Design the glowing brow horn of a toy dinosaur's head. The head is made of two halves that close around the horn's root. Measured down from the head's surface, they form an oval recess of 8.8 mm fore and aft by 7.8 mm across, with its floor at 1.6 mm. An opening of 6.4 × 5.8 mm with 1.1 mm corners goes on through that floor to 3.4 mm, and the space behind is free. A 3 mm LED with a 3.8 mm flange must sit inside the horn, with its leads leaving at the bottom. The horn may stand up to 15 mm out of the head. Children will pull and twist it with up to 0.34 N·m, and it must not come loose or turn. 100,000 are needed a year.

Light has to pass through the whole horn, so it is moulded in translucent PS, which is clear and cheap. PS is brittle, so the horn is short and thick: 8.5 × 7.4 mm at the root and 13.2 mm high.

The head halves do the holding. A neck of 6.2 × 5.6 mm passes through the opening with 0.1 mm of play a side, and its flat sides stop the horn from turning. Behind it an oval flange of 8.6 × 7.6 mm, 1.2 mm thick, is too large to be pulled through. No screw or glue is needed to keep the horn on.

The LED goes in from below. A 3.9 mm bore takes its flange and a 3.08 mm bore its body, with a narrowing end around the lens's tip. This hollow also thins the thickest part of the root.

Neck and flange make an undercut along the horn's axis. The mould therefore parts along the horn's length, and a slide forms the lamp's hollow.

CAD program (CadQuery, mm):

```python
"""Brow horn."""

import math
import cadquery as cq

HORN_ROOT, HORN_NECK, HORN_SEAT, HORN_PAD, HORN_END = (4.3, 3.8), (6.2, 5.6), -1.5, -3.4, -4.8
BROW_HORN = [(0, -4.2, 4.3, 3.7), (3, -2.9, 4.2, 3), (6, -2.1, 3.6, 2.2), (9, -2.1, 2.4, 1.9), (11.6, -2.3, 1.1, 1.5), (12.8, -1.9, 0.1, 0.9), (13.2, -1.5, -0.4, 0.5)]
LED, LED_FLANGE, LED_AT = 3, 3.8, -2  # a T-1 lamp


def lamp_socket():
    """The hollow in a horn's root, for a 3 mm LED."""
    flange, lamp = (LED_FLANGE + 0.1) / 2, (LED + 0.08) / 2
    mouth = flange + (LED_AT + 1 - HORN_END) * math.tan(math.radians(1))
    tip = lamp - 2.5 * math.tan(math.radians(20))
    return (
        cq.Workplane("XZ")
        .polyline([
            (0, HORN_END),
            (mouth, HORN_END),
            (flange, LED_AT + 1),
            (lamp, LED_AT + 1),
            (lamp, LED_AT + 4),
            (tip, LED_AT + 6.5),
            (0, LED_AT + 6.5),
        ])
        .close()
        .revolve(360, (0, 0), (0, 1))
    )


sections = [
    cq.Wire.makeEllipse(
        (front - back) / 2, half, cq.Vector((back + front) / 2, 0, up), cq.Vector(0, 0, 1), cq.Vector(1, 0, 0)
    )
    for up, back, front, half in [(HORN_SEAT, -HORN_ROOT[0] + 0.1, HORN_ROOT[0] - 0.1, HORN_ROOT[1] - 0.1), *BROW_HORN]
]
horn = cq.Workplane(obj=cq.Solid.makeLoft(sections))

neck = (
    cq.Workplane("XY", origin=(0, 0, HORN_SEAT))
    .rect(*HORN_NECK)
    .extrude(HORN_PAD - 0.2 - HORN_SEAT)
    .edges("|Z")
    .fillet(1.1)
)

# flange behind the head's opening
flange = (
    cq.Workplane("XY", origin=(0, 0, HORN_PAD - 0.2))
    .ellipse(*HORN_ROOT)
    .extrude(HORN_END - HORN_PAD + 0.2)
)

result = horn.union(neck).union(flange).cut(lamp_socket())
```
